- Connects a customer's copper bar to the moving blades in the right pole of a knife switch. One piece sits above the rotor; the same piece, turned half a turn about the rotor axis, sits below.
- Current: 250 A at no more than 3.5 A/mm² in full sections; 8 kA for one second.
- Datum, in mm: rotor axis, x rearward, y up; z rightward from the pole's centre plane.
- Bar: 25 wide, its face at z 6.5, with an 11 mm hole at (0, 69).
- Housing: clamps the piece about z 0 and ends at y 44. An 8.8 mm insulating sleeve crosses it at (−5, 36).
- Blades: a pair 2.2 apart about z 0, each to be spread by 0.4. They reach 26.5 from the axis along their length and close at 68° above forward. Between them a spacer reaches radius 18.6.
- A steel arc runner ends at (−13.4, 29.6).
- Quantity: 60,000 a year.

The blades set the thickness: 2.2 mm plus twice 0.4 mm gives a 3 mm knife. At the bar's width of 25 mm that is 75 mm², or 3.3 A/mm². In a fault, 107 A/mm² for a second heats it by about 65 K (107² × 0.02 ÷ 3.45). So one thickness of ETP copper serves from bolt to contact, and the piece can be stamped from strip and tinned.

- **Crank:** a bar face at z 6.5 puts the outer end 5 mm to the right of the pole, so the piece steps over at 45°. The bend starts at y 44.1, just outside the housing, which lets the clamped part stay flat. The inside bend radius is 3 mm, one thickness.
- **Sleeve hole:** 9.1 mm. Copper passes on both sides, and an eye bulges round the front. Beside the hole about 52 mm² remains, or 4.8 A/mm², for a few millimetres. Just above it the neck is 22.5 mm wide, not 25: 67.5 mm², or 3.7 A/mm², for about 5 mm.
- **Knife:** its edge stays 19.5 mm from the axis, clear of the spacer.
- **Horn:** the front corner rises to about 2.7 mm from the runner, so the arc can cross to it.

The part in FreeCAD (millimetres):

```python
"""Right terminal."""

from math import radians, sin, tan

import FreeCAD as App
import Part
from FreeCAD import Vector

AXIS_Z = 81.5
HEIGHT = 88
RODS = ((-5, 36), (5, -36))
BAR_W, BAR_T, BAR_HOLE, BAR_END = 25, 3, 11, 12.5
SHOULDER, KNIFE_EDGE, KNIFE_BACK = 48, 19.5, 16
NECK_FRONT, NECK, KNIFE_TOP, SPIGOT_HOLE, EYE_R = -10, 42.5, 40, 9.1, 7.6  # copper passes on both sides of the rod
KNIFE_NOSE, HORN_FRONT, HORN_FOOT, HORN_TOP = (-7.7, 18.3), -12, 24.4, 27.5  # the horn leads the arc to the runner
CRANK, CRANK_AT, CRANK_ANGLE = 5, 46, 45


def profile(corners):
    """A face through corners (x, y) or (x, y, radius), counter-clockwise."""
    points = [Vector(c[0], c[1], 0) for c in corners]
    rounded = []
    for i, c in enumerate(corners):
        corner = points[i]
        if len(c) == 2:
            rounded.append((corner,))
            continue
        radius = c[2]
        back = (points[i - 1] - corner).normalize()
        ahead = (points[(i + 1) % len(points)] - corner).normalize()
        half = back.getAngle(ahead) / 2
        reach = radius / tan(half)
        inward = (back + ahead).normalize()
        rounded.append((corner + back * reach,
                        corner + inward * (radius / sin(half) - radius),
                        corner + ahead * reach))
    edges = []
    for before, after in zip(rounded[-1:] + rounded[:-1], rounded):
        edges.append(Part.LineSegment(before[-1], after[0]).toShape())
        if len(after) == 3:
            edges.append(Part.Arc(*after).toShape())
    return Part.Face(Part.Wire(edges))


def terminal_outline(top=AXIS_Z, shoulder=SHOULDER):
    front, z = RODS[0][0] - EYE_R, RODS[0][1]
    flat = EYE_R * tan(radians(22.5))
    root = flat + NECK_FRONT - front
    return [(*KNIFE_NOSE, 1.5), (-2, KNIFE_EDGE, 5), (KNIFE_BACK, KNIFE_EDGE, 5), (KNIFE_BACK, KNIFE_TOP, 2), (BAR_W / 2, NECK, 2),
            (BAR_W / 2, top, 1.5), (-BAR_W / 2, top, 1.5), (-BAR_W / 2, shoulder), (NECK_FRONT, shoulder),
            (NECK_FRONT, z + root, 1.5), (front, z + flat, 5), (front, z - flat, 5), (NECK_FRONT, z - root, 1.5),  # eye round the rod
            (NECK_FRONT, HORN_TOP + 1, 1.5), (HORN_FRONT, HORN_TOP, 1.5), (HORN_FRONT, HORN_FOOT, 2)]


knee = CRANK_AT + CRANK / tan(radians(CRANK_ANGLE))

# section of the bent strip as (y, z), inside radius BAR_T
half_t = BAR_T / 2
miter = half_t * tan(radians(CRANK_ANGLE / 2))
section = profile([(0, -half_t), (CRANK_AT + miter, -half_t, 2 * BAR_T), (knee + miter, CRANK - half_t, BAR_T),
                   (AXIS_Z + 1, CRANK - half_t), (AXIS_Z + 1, CRANK + half_t),
                   (knee - miter, CRANK + half_t, 2 * BAR_T), (CRANK_AT - miter, half_t, BAR_T), (0, half_t)])
section.rotate(Vector(0, 0, 0), Vector(1, 1, 1), 120)  # XY to YZ
section.translate(Vector(-BAR_W, 0, 0))
strip = section.extrude(Vector(2 * BAR_W, 0, 0))

outline = profile(terminal_outline(shoulder=HEIGHT / 2))
outline.translate(Vector(0, 0, -2 * CRANK))
terminal = strip.common(outline.extrude(Vector(0, 0, 4 * CRANK)))

# the shoulder lies on the slope
notch = Part.makeBox(BAR_W, 4.6, 5.2, Vector(-BAR_W, SHOULDER - CRANK_AT - 4.6, -5.2 / 2))
notch.rotate(Vector(0, 0, 0), Vector(1, 0, 0), CRANK_ANGLE)
notch.translate(Vector(NECK_FRONT, CRANK_AT, 0))
terminal = terminal.cut(notch)

bar_hole = Part.makeCylinder(BAR_HOLE / 2, 4 * CRANK, Vector(0, AXIS_Z - BAR_END, -2 * CRANK))
spigot_hole = Part.makeCylinder(SPIGOT_HOLE / 2, 4 * CRANK, Vector(*RODS[0], -2 * CRANK))
terminal = terminal.cut(bar_hole).cut(spigot_hole)

result = terminal.removeSplitter()
Part.show(result)
```
